- Job: a true seat for the gear rack on top of a router's welded gantry beam. The height between beam and rack is open.
- Datum: the rack's screw line, at its underside, mid-length; y runs to the rear.
- Rack: 2000 mm long, lying from y = -8 to 12. Sixteen M6 screws, 125 mm apart, reach 12 mm below it.
- Pinion: vertical axis at y = 34.4. Its end screw hangs 11 mm below the rack's underside and must pass over the beam.
- Pinion guard: its edge travels past at y = 18.4, hanging 5 mm below the rack's underside.
- Loads: 2.8 kN along the rack, 1.1 kN across it and, from its helical teeth, 1.0 kN up or down at peak torque.
- The beam is steel tube with a 12 mm wall, not flat enough as welded.
- 150 a year.

The pinion's end screw sets the thickness. It hangs 11 mm below the rack, so a 10 mm bar would let it hit the beam; 15 mm leaves 4 mm clear.

The passing guard sets the width. A 30 mm bar centred on the screws ends at y = 15, so it supports the whole rack and stays 3.4 mm from the guard.

The material is S235 bright flat bar, sawn to the rack's 2000 mm. It welds to the beam and needs little grinding. Its underside is ground first; then it is levelled, welded on, ground true on top, and drilled and tapped in line, because welding would spoil any earlier accuracy.

Sixteen M6 threads go right through. The drill runs on 5 mm into the beam's wall, to give the tap room. The screws engage over 12 mm, twice their diameter. Those nearest the pinion take most of the load. Tightened to 9 kN each, three of them still grip with 0.15 x (3 x 9000 - 990) = 3900 N while the teeth lift the rack; the pulls along and across it come to 2980 N together.

The part in CadQuery (millimetres):

```python
"""X rack pad. The origin is the middle of the bar, 7.5 mm below the brief's datum; x runs along the rack, y to the rear."""

import cadquery as cq

PAD_T = 15
RACK_PAD_W = 30
RACK = 20
RACK_SCREW_PITCH = 125
X_RACK_L = 2000

length = X_RACK_L
width = RACK_PAD_W
screws = (length - 2 * RACK) // RACK_SCREW_PITCH + 1

bar = (
    cq.Workplane("XY")
    .box(length, width, PAD_T)
    .rarray(RACK_SCREW_PITCH, 1, screws, 1)
    .circle(6 / 2)
    .cutThruAll()
)

result = bar
```
